Design the piece that hangs a gearmotor under the axle plate of a mobile platform, in line with its wheel. A platform has four, and five platforms are built a year.

From the drive axis:
- The plate's underside is 35.4 mm above. The plate is 10 mm thick, with 6.6 mm holes 30 mm each side and reamed 5 mm holes 12 mm each side, on one line across the axis.
- The gearhead has a pilot 40 mm across and 3 mm long, and four M5 threads 10 mm deep on a 52 mm circle, at 45° to the vertical. Its shaft passes through.
- A sheet cover, 77 mm wide inside, slides up over the piece from below. Its floor lies 31.6 mm below the axis.

The motor weighs 1.8 kg, with its centre 62 mm behind the mounting face. Its reaction torque reaches 12 N m. Motors and seats must swap without fitting.

Torque sets the screws' load: 12 N m over the 60 mm between them is 200 N. The motor's overhang adds 18 N × 74 mm / 6 mm, or about 220 N on the two together. Two M6 carry that easily, so 12 mm of thickness is enough. It leaves 3 mm of metal each side of the threads, and lets M5 × 20 screws reach 8 mm into the gearhead.

The block is 76 mm wide, half a millimetre clear of the cover each side, and its lower corners are cut off at 14 mm to clear the cover's folds. The 40 mm bore runs right through and centres the gearhead, so its four 5.5 mm screw holes need no precision.

Milling from 6061 gives bore and top face in true relation. One dowel enters a reamed hole and the other a slot pointing at it. Seats can then be exchanged even if the dowels' spacing differs slightly.

CAD program (OpenSCAD, mm):

```openscad
// Motor seat.

$fn = 96;
eps = 0.01;

LEAD_IN = 0.5;
SEAT_LEAD_IN = 0.3;
CLEARANCE = 5.5;  // M5
PITCH = 1;  // M6
CORE_HOLE = 5;  // M6
WHEEL_R = 101.6;
BLOCK_W = 76;
BLOCK_BELOW = 31.6;
BLOCK_CHAMFER = 14;
SEAT_T = 12;
SEAT_SCREWS = [for (x = [-30, 30]) [x, SEAT_T / 2]];
SEAT_DOWELS = [for (x = [-12, 12]) [x, SEAT_T / 2]];
DOWEL_D = 5;
DOWEL_DEPTH = 7;
BLOCK_THREAD = 13;
DOWEL_SLOT = 6;  // overall; one dowel places a piece, and the other lines it up in this slot, so their distance may be 0.4 off
GEARHEAD_PILOT = 40;
GEARHEAD_CIRCLE = 52;
AXLE_PLATE_Z = 137;
BLOCK_ABOVE = AXLE_PLATE_Z - WHEEL_R;

// A hole down from z = 0.
module hole(d, depth) {
    translate([0, 0, -depth])
        cylinder(d = d, h = depth + eps);
}

// A blind thread, with the core hole three pitches deeper.
module tapped(size, depth) {
    hole(size, depth);
    hole(CORE_HOLE, depth + 3 * PITCH);
}

// The cone that opens a dowel's hole.
module dowel_lead_in() {
    translate([0, 0, -SEAT_LEAD_IN])
        cylinder(r1 = DOWEL_D / 2, r2 = DOWEL_D / 2 + SEAT_LEAD_IN + eps, h = SEAT_LEAD_IN + eps);
}

// Reamed H7, with a lead-in.
module dowel_hole(depth) {
    hole(DOWEL_D, depth);
    dowel_lead_in();
}

// A block that hangs from a plate, about the axis of its bore.
module block_outline(width, above, below, corner) {
    half = [[width / 2 - corner, -below], [width / 2, corner - below], [width / 2, above]];
    polygon(concat(half, [for (i = [2:-1:0]) [-half[i][0], half[i][1]]]));
}

// The face by which a block hangs: x across it, y along its bore.
module top_face(above) {
    translate([0, above, 0])
        rotate([90, 0, 180])
            children();
}

// Hulls its child between the two ends of a slot.
module slot_ends() {
    hull()
        for (side = [-1, 1])
            translate([side * (DOWEL_SLOT - DOWEL_D) / 2, 0, 0])
                children();
}

// The room of a slot as wide as its dowel, with a lead-in.
module dowel_slot() {
    slot_ends() hole(DOWEL_D, DOWEL_DEPTH);
    slot_ends() dowel_lead_in();
}

// A reamed hole, and a slot that points at it.
module dowel_seats(hole_at, slot_at) {
    translate(hole_at) dowel_hole(DOWEL_DEPTH);
    translate(slot_at) dowel_slot();
}

// The gearhead's bore, chamfered at both faces.
module pilot_bore() {
    r = GEARHEAD_PILOT / 2;
    rotate_extrude($fn = 192)
        polygon([
            [0, -eps],
            [r + LEAD_IN + eps, -eps],
            [r, LEAD_IN],
            [r, SEAT_T - LEAD_IN],
            [r + LEAD_IN + eps, SEAT_T + eps],
            [0, SEAT_T + eps]
        ]);
}

difference() {
    linear_extrude(SEAT_T)
        block_outline(BLOCK_W, BLOCK_ABOVE, BLOCK_BELOW, BLOCK_CHAMFER);
    pilot_bore();
    for (k = [0:3])
        rotate(45 + 90 * k)
            translate([GEARHEAD_CIRCLE / 2, 0, -eps])
                cylinder(d = CLEARANCE, h = SEAT_T + 2 * eps);
    top_face(BLOCK_ABOVE) {
        for (p = SEAT_SCREWS)
            translate(p) tapped(6, BLOCK_THREAD);
        dowel_seats(SEAT_DOWELS[0], SEAT_DOWELS[1]);
    }
}
```
